This piece ends the body of a pusher aircraft and carries its motor mount. Datum is the tail's end face, on the body's axis. Two plastic shells about 1 mm thick meet at mid-height on both sides; their outside is 66 mm across at the datum and widens forward, and a bulkhead stands 153 mm ahead. The seam between them needs backing over that length. The mount has a 44.1 mm spigot, 1.5 mm long, and four M3 screws on a 54.6 mm circle at 45 degrees, which reach 5 mm past the datum. The motor's 42 mm bell ends 51.5 mm ahead. Three leads with 5.5 mm plugs must pass below the turning bell. The motor gives 0.85 N m at peak, and a landing loads the 0.3 kg drive with 250 N. Make 300 a year.

Motor seat, lead duct and seam backing all follow the same curved shells, so one PA12 print replaces several bonded pieces.

The ring itself is 10 mm long and fills the space up to the shells' glue line. Its 44.5 mm bore takes the spigot and leaves 1.25 mm round the bell. Four holes, 4 mm wide and 7 deep, take threaded inserts, since screws in bare nylon would wear with each motor change. At peak torque each screw carries 0.85 / 0.0273 / 4 = 8 N.

Under the bell runs a duct 19 mm wide and at least 7 high, which passes the three plugs abreast. Its 1.3 mm roof keeps the leads off the bell, and it ends 55 mm from the datum, just past the motor. Two tongues, 18 mm high and 1.15 thick, lap both shells behind the seam as far as the bulkhead.

The part in CadQuery (millimetres):

```python
"""Tail ring. Bonded into the tail.

x points forward, y to the left, z up. The origin lies on the body's axis, 165 mm ahead of the tail's end face, which is at x = -165.
"""

import math
import cadquery as cq

TAIL_END = -165
NOSE_TIP = 693
FUSELAGE = [(TAIL_END, 33, 33, 33, 2, 2), (-121, 39, 38, 38, 2.1, 2.1), (-50, 47, 46, 46, 2.2, 2.3), (15, 55, 53, 53, 2.3, 2.4),
            (100, 63, 61, 61, 2.4, 2.5), (200, 69, 66, 65, 2.4, 2.6), (300, 71, 67, 66, 2.4, 2.6), (420, 70, 66, 65, 2.4, 2.6),
            (530, 66, 60, 61, 2.4, 2.7), (580, 62, 54, 54, 2.4, 2.9), (620, 56, 46, 44, 2.3, 3.1), (650, 47, 37, 36, 2.2, 3),
            (672, 35, 26, 28, 2.1, 2.6), (686, 21, 15, 18, 2, 2.2), (691, 11, 8, 10, 2, 2), (NOSE_TIP, 3, 2, 3, 2, 2)]
BODY_SKIN = {1: 0.88, -1: 1.05}
BOND = 0.15                                   # glue line
UNDER_SHELL = {side: wall + BOND for side, wall in BODY_SKIN.items()}
UNDER_BOTH = max(UNDER_SHELL.values())        # for what is bonded to both shells; the glue fills the rest
DRAFT = 2
SEAM_LAP = 9
TONGUE_T = 1.3
TAIL_FRAME_X = -12
MOUNT_CIRCLE = 54.6
TAIL_BORE = 44.5
TAIL_RING_L = 10
DUCT_END, DUCT_HALF, DUCT_WALL = -110, 9.5, 1.3   # takes the motor's leads past its bell; 7 high, so that their three plugs pass abreast


def between(rows, s):
    """The row at s, on curves that pass through the given rows and never overshoot them."""
    rates = [[(v - u) / (b[0] - a[0]) for u, v in zip(a, b)] for a, b in zip(rows, rows[1:])]
    slopes = [rates[0], *([2 * p * q / (p + q) if p * q > 0 else 0 for p, q in zip(a, b)] for a, b in zip(rates, rates[1:])), rates[-1]]
    k = min(max(sum(r[0] <= s for r in rows) - 1, 0), len(rows) - 2)
    h = rows[k + 1][0] - rows[k][0]
    t = (s - rows[k][0]) / h
    if not 0 <= t <= 1:
        end = k + (t > 1)
        return [v + p * (s - rows[end][0]) for v, p in zip(rows[end], slopes[end])]
    return [(1 + 2 * t) * (1 - t) ** 2 * a + t * (1 - t) ** 2 * h * p + t * t * (3 - 2 * t) * b + t * t * (t - 1) * h * q
            for a, b, p, q in zip(rows[k], rows[k + 1], slopes[k], slopes[k + 1])]


def steps(a, b, count):
    return [a + (b - a) * k / count for k in range(count + 1)]


def sin(degrees):
    return math.sin(math.radians(degrees))


def cos(degrees):
    return math.cos(math.radians(degrees))


def hull_row(x, depth=0.0):
    row, ahead = between(FUSELAGE, x), between(FUSELAGE, x + 0.1)
    return [x, *(max(row[i] - depth * math.hypot(1, (ahead[i] - row[i]) / 0.1), 1) for i in (1, 2, 3)), *row[4:]]


def hull_point(x, side, angle, depth=0.0):
    """A point of the fuselage's section; angle runs from 0 on the left to 180 on the right."""
    _, half, top, bottom, n_top, n_bottom = hull_row(x, depth)
    high, n = (top, n_top) if side > 0 else (bottom, n_bottom)
    c, s = cos(angle), abs(sin(angle))
    r = (abs(c) ** n + s ** n) ** (-1 / n)
    return cq.Vector(x, (half - math.tan(math.radians(DRAFT)) * high * r * s) * r * c, side * high * r * s)


def hull_arc(x, side, depth=0.0):
    return [hull_point(x, side, angle, depth) for angle in steps(0, 180, 16)]


def closed_spline(points):
    edge = cq.Edge.makeSpline(points, periodic=True, parameters=list(range(len(points) + 1)))
    return cq.Wire.assembleEdges([edge])


def hull_ring(x, depth=0.0):
    return closed_spline(hull_arc(x, 1, depth)[:-1] + hull_arc(x, -1, depth)[:0:-1])


def hull(xs, depth=0.0):
    return cq.Workplane(obj=cq.Solid.makeLoft([hull_ring(x, depth) for x in xs]))


def hull_lining(xs):
    """Fills the fuselage up to the glue line under each shell."""
    arcs = [[hull_arc(x, side, UNDER_SHELL[side]) for side in (1, -1)] for x in xs]
    return cq.Workplane(obj=cq.Solid.makeLoft([closed_spline([low[0], *high[1:-1], *low[:0:-1]]) for high, low in arcs]))


def seam_tongues(x0, x1):
    """Two strips that lap both shells behind their seam."""
    under, xs = UNDER_BOTH, steps(x0 - 1, x1 + 1, 6)
    band = cq.Workplane(origin=(x0, -80, -SEAM_LAP)).box(x1 - x0, 160, 2 * SEAM_LAP, centered=False)
    return hull(xs, under + 0.15).intersect(band).cut(hull(xs, under + TONGUE_T))


def below(x0, x1, half):
    return cq.Workplane(origin=(x0, -half, -50)).box(x1 - x0, 2 * half, 40, centered=False)


front, under = TAIL_END + TAIL_RING_L, UNDER_BOTH
roof = cq.Workplane("YZ", origin=(front, 0, 0)).circle(TAIL_BORE / 2 + DUCT_WALL).extrude(DUCT_END - front)
duct = below(front - 1, DUCT_END, DUCT_HALF + DUCT_WALL).cut(below(front - 2, DUCT_END + 1, DUCT_HALF).cut(roof))

# the bore, with a chamfer at its mouth
bore_r, lead_in = TAIL_BORE / 2, 0.4
bore = (
    cq.Workplane("XY")
    .polyline([(TAIL_END, 0), (TAIL_END, bore_r + lead_in), (TAIL_END + lead_in, bore_r), (DUCT_END, bore_r), (DUCT_END, 0)])
    .close()
    .revolve(360, (0, 0, 0), (1, 0, 0))
)
mount_holes = (
    cq.Workplane("YZ", origin=(TAIL_END, 0, 0))
    .polarArray(MOUNT_CIRCLE / 2, 45, 360, 4)
    .circle(4 / 2)
    .extrude(7)
)

result = (
    hull_lining(steps(TAIL_END, front, 2))
    .union(seam_tongues(front - 1, TAIL_FRAME_X - 0.2))
    .cut(below(TAIL_END - 1, front + 1, DUCT_HALF).intersect(hull(steps(TAIL_END - 2, front + 2, 2), under + DUCT_WALL)))
    .union(duct.intersect(hull(steps(front - 2, DUCT_END + 1, 3), under + 0.03)))
    .cut(bore)
    .cut(mount_holes)
)
```
